Please design the cover that keeps mud, jet-wash water and petrol splashes out of the joint where a throttle cable enters its steel elbow at the carburettor.

Take the elbow's mouth as datum. On one side is the cable's PVC jacket, 5 mm in diameter. On the other is the elbow, a 6 mm round tube, straight for 34 mm. Two shallow crimp grooves lie within the first 14 mm of the tube and must be covered.

The cover goes on the jacket first and is then pushed over the finished joint. It stays put by itself and carries no load. Keep within 10 mm of the cable's axis, because the fuel tank is above. Temperatures run from −20 to +80 °C. We need 20,000 a year.

The joint steps from 5 to 6 mm, so the cover has a stepped bore and holds by stretch. Chloroprene rubber suits the petrol and oil splashes.

Both bores are 0.5 mm under what they grip: 4.5 mm on the jacket and 5.5 mm on the tube, a stretch of 11% and 9%. The step lies 6 mm from the tail, against the elbow's mouth. The remaining 18 mm reaches past the grooves at 14 mm, on to plain tube. A slight flare at the mouth helps it over the elbow.

Outside, the tail starts at 6 mm, a 0.75 mm wall that follows the jacket as it bends, and swells to a 9.5 mm body with 2 mm walls. An 11 mm bead rings the mouth, well inside the 20 mm of room.

It is compression moulded. The mould parts on the bead, the largest diameter, and the bore only widens towards the mouth, so the boot strips off its core that way.

The model, in CadQuery:

```python
"""Small boot. Z runs from its tail towards its mouth; the elbow's mouth lies at Z = ELBOW_AT."""

import math

import cadquery as cq

JACKET_D = 5
TUBE_D = 6
ELBOW_AT = 6
LEAD_IN = 0.4  # flare at the mouth, on the radius
SMALL_D, SMALL_L, SMALL_TAIL_D, SMALL_TAPER, SMALL_BLEND, BEAD_D, BEAD_L = 9.5, 24, 6, 7, 8, 11, 2
RUBBER_EDGE = 0.6
STRETCH = 0.5  # rubber bores are so much smaller than what they grip

tail, body = ((d - STRETCH) / 2 for d in (JACKET_D, TUBE_D))
bead = SMALL_L - BEAD_L

slope = math.atan2((SMALL_D - SMALL_TAIL_D) / 2, SMALL_TAPER)
blend = SMALL_BLEND * math.tan(slope / 2)  # from the corner to either end of the arc

boot = (
    cq.Workplane("XZ")
    .moveTo(0, 0)
    .lineTo(SMALL_TAIL_D / 2, 0)
    .lineTo(SMALL_D / 2 - blend * math.sin(slope), SMALL_TAPER - blend * math.cos(slope))
    .tangentArcPoint((SMALL_D / 2, SMALL_TAPER + blend), relative=False)
    .lineTo(SMALL_D / 2, bead)
    .lineTo(BEAD_D / 2 - RUBBER_EDGE, bead)
    .tangentArcPoint((BEAD_D / 2, bead + RUBBER_EDGE), relative=False)
    .lineTo(BEAD_D / 2, SMALL_L - RUBBER_EDGE)
    .tangentArcPoint((BEAD_D / 2 - RUBBER_EDGE, SMALL_L), relative=False)
    .lineTo(0, SMALL_L)
    .close()
    .revolve(360, (0, 0, 0), (0, 1, 0))
)

# it hugs jacket and elbow
bore = (
    cq.Workplane("XZ")
    .polyline([(0, 0), (tail, 0), (tail, ELBOW_AT - (body - tail)), (body, ELBOW_AT), (body, bead),
               (body + LEAD_IN, SMALL_L), (0, SMALL_L)])
    .close()
    .revolve(360, (0, 0, 0), (0, 1, 0))
)

result = boot.cut(bore)
```
